- Closes a toy's two gear trains from above and holds the motors. 200,000 a year.
- Datum: middle of the toy (x, y; −y is front); z = 0 at the joint with the chassis, also shaft height. Both sides alike.
- Axles, y 8.0: 1.2 mm thick to x 8.3, then 2.0. Fixed pins, y 2.75: 1.0 mm, x 4.3 to 12.3. Gears: x 5.4 to 11.2, radius 4.0.
- Motors, upright, x 10.0, y −2.35: 6.0 mm can, face at z 5.4; 3.6 mm worm below.
- Roller pins to hold down: x 14.5, y −14.4, top at z −2.2; rollers 8.6 x 1.8.
- Circuit board above, underside z 2.0: 3 mm lamps at x 0 and ±5, y −13.6, to be screened; switch 8.5 x 3.7 at y −5; socket for the cells at y −0.9, its legs (x 0 and ±1.25, y −1.35) down to z 1.2, the board to be propped beside it.
- Chassis holes: 1.35 mm at (0, 4.5), (0, 11), (±10.2, −9.6); 2.0 mm at (±17, −8).
- Load: 30 N from above, through ribs of the toy's shells: front shell, x 12.2 and 16.8, ahead of y −16.6; rear shell, on the gear cases, x 10.7 to 11.8, from y 3.7 back. Grease inside, paper dust outside.

Nearly everything here sits in or on one flat joint, so the cover is an ABS injection moulding parted on its underside, with all its features drawn up or down.

- Gear cases have 1.2 mm walls, thickened to 1.9 mm at the sides, where half seats carry the shafts. Axle seats have 0.06 mm of play; the pin seats have none.
- Each motor stands in a sleeve bored 6.3 mm. Six crush ribs reach 0.03 mm into the can's radius, so only their tips yield as they centre and grip the can. A 4.1 mm hole below lets the worm through.
- Fingers 1.3 mm thick reach down to the roller pins and are slotted for the rollers.
- A baffle with three 4.0 mm bores rises to the board and keeps the emitter's light from the receivers.
- Two 1.85 mm dowels place the cover. Screws pass through 1.9 mm holes, and the front pair also holds the board, on 4.3 mm bosses.

The part in build123d (millimetres):

```python
"""Gearbox cover. Here z = 0 is the floor under the wheels; the joint with the chassis lies at AXLE_Z, 7.0 mm up."""

from math import radians, tan
from build123d import *

DRAFT = 1.0
PIN_DRAFT = 0.7
LEAST_DRAFT = 0.6
TRACK = 30.4
AXLE_Y = 8.0
WHEEL_D = 14.0
ROLLER_X, ROLLER_Y, ROLLER_D, ROLLER_W = 14.5, -14.4, 8.6, 1.8
MODULE = 0.3
WHEEL_TEETH, PINION_TEETH, OUTPUT_TEETH, WORM_D = 24, 10, 25, 3.0
AXLE_D = 2.0
GEAR_END_D = 1.2
AXLE_X = 4.0
PIN_D, GEAR_PIN_L, ROLLER_PIN_L, GEAR_PIN_X = 1.0, 8.0, 6.0, 4.3
GEAR_X, PINION_W, WORM_WHEEL_W, OUTPUT_W, OUTPUT_BOSS, FLOAT = 5.4, 3.6, 2.0, 2.6, 0.3, 0.2
MOTOR_D = 6.0
MOTOR_Z = 12.4
MOTOR_SEAT = 2.7
SLEEVE_BORE, SLEEVE_D, CRUSH_RIBS, CRUSH = 6.3, 8.5, 6, 0.03  # only the tips of the ribs give way to the motor: 20 N to push it in, 9 MPa in the sleeve
AXLE_Z, SLEEVE_TOP = WHEEL_D / 2, MOTOR_Z + MOTOR_SEAT + 0.3
GEAR_STEP = GEAR_X + OUTPUT_BOSS + OUTPUT_W
GEAR_Y = AXLE_Y - MODULE * (PINION_TEETH + OUTPUT_TEETH) / 2
MOTOR_X = GEAR_X + PINION_W + WORM_WHEEL_W / 2
MOTOR_Y = GEAR_Y - (MODULE * WHEEL_TEETH + WORM_D) / 2
CASE_X0, CASE_X1, CASE_R = GEAR_X - FLOAT, GEAR_X + PINION_W + WORM_WHEEL_W + 2 * FLOAT, 4.3
DECK_T = 1.2
CASE_WALL = 1.2
CASE_SIDE = 1.9
FINGER_T = 1.3
DECK_FRONT, DECK_BACK, APRON_W, APRON_L, TOE_W, TOE_L = -16.6, 14.5, 37.0, 10.0, 7.4, 1.3
COVER_SCREWS, BOARD_SCREWS, DOWELS = [(0, 4.5), (0, 11.0)], [(10.2, -9.6), (-10.2, -9.6)], [(17.0, -8.0), (-17.0, -8.0)]
SMALL_CLEAR = 1.9
PLAY = 0.15
GEAR_PLAY = 0.06  # of axles and gears: the centres of the spur pair open by 0.06 at most, and its contact ratio stays at 1.2
DOWEL_D = 2.0
WELL_D = 4.2
BOARD_Z = 9.0
TIP_X = 3.1
TIP_BACK = 1.8
SENSOR_Y = -13.6
SENSOR_PITCH = 5.0
HOOD_W = 5.8
BAFFLE_BORE = 4.0
SWITCH_Y = -5.0
SWITCH_L = 8.5
SWITCH_W = 3.7
WAY_PITCH = 1.25
SOCKETS = {"cells": (0, -0.9, 0, 3), "left motor": (17.1, -2.9, 90, 2), "right motor": (-17.1, -2.9, 270, 2)}  # on the main board: x, y, turn, ways
LOW = (Align.CENTER, Align.CENTER, Align.MIN)
STAND = (Align.CENTER, Align.MIN)
SIDES = (1, -1)  # the robot's left, its right
SENSORS = [(k * SENSOR_PITCH, SENSOR_Y) for k in (-1, 0, 1)]


def both(shape):
    return [shape, shape.mirror(Plane.YZ)]


def tub(x0, x1, y0, y1, depth, way, r):
    """A drafted gear case from the plane of the axles, up (way 1) or down, rounded to the gears."""
    with BuildPart() as form:
        with BuildSketch(Plane.XY.offset(AXLE_Z)):
            with Locations(((x0 + x1) / 2, (y0 + y1) / 2)):
                Rectangle(x1 - x0, y1 - y0)
        extrude(amount=way * depth, taper=PIN_DRAFT)
        fillet(form.faces().sort_by(Axis.Z)[-1 if way > 0 else 0].edges().filter_by(Axis.X), r)
    return form.part


def gear_case(way, wall):
    side = CASE_SIDE if wall else 0  # the side walls carry the shaft seats
    return tub(CASE_X0 - side, CASE_X1 + side, GEAR_Y - CASE_R - wall, AXLE_Y + CASE_R + wall, CASE_R + wall, way, 3.8 + wall)


def shaft_seats():
    """For the two ends of each axle; the gear pin is held without play."""
    with BuildPart() as form:
        for x0, x1, y, d in ((AXLE_X - FLOAT, GEAR_STEP, AXLE_Y, GEAR_END_D + GEAR_PLAY), (GEAR_STEP, TRACK / 2, AXLE_Y, AXLE_D + GEAR_PLAY), (GEAR_PIN_X - 0.1, GEAR_PIN_X + GEAR_PIN_L + 0.1, GEAR_Y, PIN_D)):
            with Locations((x0, y, AXLE_Z)):
                Cylinder(d / 2, x1 - x0, rotation=(0, 90, 0), align=LOW)
    return both(form.part)


def post(x, y, z0, z1, d, draft=0.0):
    """A round boss or core pin along z: d at z0, growing by its draft toward z1."""
    plane, length = Plane((x, y, z0), z_dir=(0, 0, z1 - z0)), abs(z1 - z0)
    if not draft:
        return Solid.make_cylinder(d / 2, length, plane)
    return Solid.make_cone(d / 2, d / 2 + length * tan(radians(draft)), length, plane)


def motor_seat():
    """A loose bore with a lead-in; crush ribs, ramped at their upper ends, centre and grip the can."""
    tip, seat = MOTOR_D / 2 - CRUSH, MOTOR_Z + MOTOR_SEAT
    with BuildPart() as form:
        with BuildSketch(Plane.XY.offset(MOTOR_Z)):
            Circle(SLEEVE_BORE / 2)
            with PolarLocations(tip, CRUSH_RIBS, 30):
                Polygon((0, -0.03), (0.4, -0.43), (0.4, 0.43), (0, 0.03), align=None, mode=Mode.SUBTRACT)
        extrude(amount=SLEEVE_TOP - MOTOR_Z)
        add(post(0, 0, seat - 0.4, SLEEVE_TOP + 0.1, 2 * tip - 0.1, 30))
    return form.part


def cover_blank():
    """The top of the gearbox cover, before it is hollowed from below."""
    with BuildPart() as form:
        with BuildSketch(Plane.XY.offset(AXLE_Z)) as deck:
            with Locations((0, DECK_FRONT)):
                Rectangle(2 * (CASE_X1 + CASE_SIDE), DECK_BACK - DECK_FRONT, align=STAND)
                Rectangle(APRON_W, APRON_L, align=STAND)
            fillet(deck.vertices(), 1.0)
            with Locations(*[(side * ROLLER_X, DECK_FRONT - TOE_L) for side in SIDES]):  # toes, under the ribs of the front shell
                RectangleRounded(TOE_W, 3 * TOE_L, 0.5, align=STAND)
        extrude(amount=DECK_T, taper=DRAFT)
        add(both(gear_case(1, CASE_WALL)))
        add([post(side * MOTOR_X, MOTOR_Y, SLEEVE_TOP, AXLE_Z, SLEEVE_D, DRAFT) for side in SIDES])
        add([post(x, y, BOARD_Z, AXLE_Z, 4.3) for x, y in BOARD_SCREWS])
        with BuildSketch(Plane.XY.offset(AXLE_Z + DECK_T)):  # baffle round the line sensors
            with Locations((0, SENSOR_Y)):
                SlotCenterToCenter(2 * SENSOR_PITCH, HOOD_W)
            with Locations((0, TIP_BACK - 0.5)):  # rest under the end of the board, just behind the socket for the cells
                Rectangle(2 * TIP_X - 2, 1.0)
        extrude(amount=BOARD_Z - AXLE_Z - DECK_T)
        add([Pos(side * MOTOR_X, MOTOR_Y) * motor_seat() for side in SIDES], mode=Mode.SUBTRACT)
    return form.part


with BuildPart() as cover:
    add(cover_blank())
    add(both(gear_case(1, 0)), mode=Mode.SUBTRACT)
    add([post(side * MOTOR_X, MOTOR_Y, MOTOR_Z + 0.5, AXLE_Z - 1, WELL_D - 0.1, PIN_DRAFT) for side in SIDES], mode=Mode.SUBTRACT)
    add(shaft_seats(), mode=Mode.SUBTRACT)
    for side in SIDES:  # fingers hold the roller pins down
        with BuildSketch(Plane.XY.offset(AXLE_Z)):
            with Locations((side * ROLLER_X, ROLLER_Y)):
                Rectangle(ROLLER_PIN_L, FINGER_T)
        extrude(amount=(ROLLER_D + PIN_D) / 2 - AXLE_Z, taper=LEAST_DRAFT)
        with BuildSketch(Plane.XY.offset(ROLLER_D / 2)):
            with Locations((side * ROLLER_X, ROLLER_Y)):
                Rectangle(ROLLER_W + 0.7, ROLLER_D - 1.2)
        extrude(amount=BOARD_Z - ROLLER_D / 2, taper=LEAST_DRAFT, mode=Mode.SUBTRACT)
    for x, y in DOWELS:
        add([post(x, y, AXLE_Z - 1.0, AXLE_Z, DOWEL_D - PLAY), post(x, y, AXLE_Z - 1.4, AXLE_Z - 1.0, DOWEL_D - PLAY - 0.8, 45)])
    add([post(x, y, AXLE_Z, BOARD_Z, BAFFLE_BORE) for x, y in SENSORS], mode=Mode.SUBTRACT)
    add([post(x, y, AXLE_Z, BOARD_Z, SMALL_CLEAR) for x, y in COVER_SCREWS + BOARD_SCREWS], mode=Mode.SUBTRACT)
    with Locations((0, SWITCH_Y, AXLE_Z)):
        Box(SWITCH_L + 0.4, SWITCH_W + 0.4, 4, mode=Mode.SUBTRACT)
    with Locations((0, (SWITCH_Y + SOCKETS["cells"][1]) / 2, AXLE_Z)):  # it runs on under the legs of the socket
        Box(3 * WAY_PITCH + 0.5, SOCKETS["cells"][1] - SWITCH_Y + 0.5, 4, mode=Mode.SUBTRACT)

result = cover.part
```
